In a robot's forearm drive, a hollow shaft carries torque from a belt pulley to the input of a strain wave reducer. Cables run through its middle. Distances are from the reducer's input face.

- Reducer input: 51.96 mm spigot, 2 mm long; 48 mm bore; four M3 threads on a 66 mm circle.
- Ball bearing 55 × 72 × 9 from 155 to 164 mm. Its inner ring must sit tight on the shaft; the outer ring floats.
- Pulley with a 55.09 mm bore from 164 to 191 mm, held by an M4 set screw at 173 mm.
- A fixed 46 mm tube runs through the whole shaft and must not be touched.
- A fixed sleeve of 64 mm bore surrounds it from 10 to 153.5 mm.
- Torque up to 6 N m, speed 1,810 rpm.
- 1,000 a year.

Torque hardly loads a tube of this size. At the thinner end, 55 over 48 mm, 6 N m gives 0.4 MPa. Low weight and clearance matter more, so I turn it from aluminium tube and anodise it. The alloy is 7075-T6, because the set screw presses on a wall only 2.5 mm thick.

The bore is 48 mm, level with the reducer's, and leaves 1 mm round the fixed tube. The barrel is 58 mm, 3 mm clear of the outer sleeve. At the reducer a 74 mm flange, 5 mm thick, takes the four M3 screws; their heads clear the barrel by 1.25 mm. A 52 mm recess, 3 mm deep, centres on the spigot.

The last 36 mm are turned to 55.012 mm: 9 for the bearing, a light press, and 27 for the pulley, which slides on. They are masked when the tube is anodised: a coat of 10 µm would add about 10 µm to the diameter and nearly double the bearing's press of 12 µm. The bearing stops against the 58 mm shoulder. A flat from 169 to 177 mm takes the set screw, so its burr cannot jam the pulley.

The part in FreeCAD (millimetres):

```python
"""J4 drive tube."""

import math
import FreeCAD as App
import Part
from FreeCAD import Vector

LEAD = 0.5  # lead-in chamfers
CLEAR = {3: 3.4, 4: 4.5, 5: 5.5, 6: 6.6, 8: 9, 10: 11}
SMALL_FIT = 0.012


def polar(r, angle):
    return r * math.cos(math.radians(angle)), r * math.sin(math.radians(angle))


def circle_of(count, pcd, start=0):
    return [polar(pcd / 2, start + 360 * k / count) for k in range(count)]


J4_BEARING = (55, 72, 9)
# diameters and lengths outside and inside, from z = 0 upward
DRIVE_TUBE_OUTER = [(74, 5), (58, 150), (J4_BEARING[0] + SMALL_FIT, 36)]
DRIVE_TUBE_INNER = [(52, 3), (48, 188)]
J4_TUBE_SCREWS = circle_of(4, 66)
TUBE_FLAT = (26.5, 169, 177)  # under the pulley's set screw: off the axis, from, to


def block(x0, x1, y0, y1, z0, z1):
    return Part.makeBox(x1 - x0, y1 - y0, z1 - z0, Vector(x0, y0, z0))


def pins(d, low, high, points):
    """Cylinders from low to high."""
    return [Part.makeCylinder(d / 2, high - low, Vector(x, y, low)) for x, y in points]


def spun(points):
    """A half section (r, z), revolved about z."""
    outline = [Vector(r, 0, z) for r, z in points]
    face = Part.Face(Part.makePolygon(outline + outline[:1]))
    return face.revolve(Vector(0, 0, 0), Vector(0, 0, 1), 360)


def contour(steps, lead, inside=False):
    """One side of a turned section from z = 0 upward, with a chamfer on each outside corner."""
    way, z, points = -1 if inside else 1, 0, []
    for k, (d, h) in enumerate(steps):
        below = steps[k - 1][0] if k else None
        above = steps[k + 1][0] if steps[k + 1:] else None
        for near, at, inward in ((below, z, 1), (above, z + h, -1)):
            if near is None or way * (d - near) > 0:
                c = min(lead, h / 4, abs(d - near) / 4 if near else lead)
                corner = [(d / 2 - way * c, at), (d / 2, at + inward * c)]
            else:
                corner = [(d / 2, at)]
            points += corner[::inward]
        z += h
    return points


tube = spun(contour(DRIVE_TUBE_OUTER, LEAD) + contour(DRIVE_TUBE_INNER, LEAD, True)[::-1])
for hole in pins(CLEAR[3], -1, 5, J4_TUBE_SCREWS):
    tube = tube.cut(hole)
tube = tube.cut(block(TUBE_FLAT[0], 40, -20, 20, *TUBE_FLAT[1:]))

result = tube
Part.show(result)
```
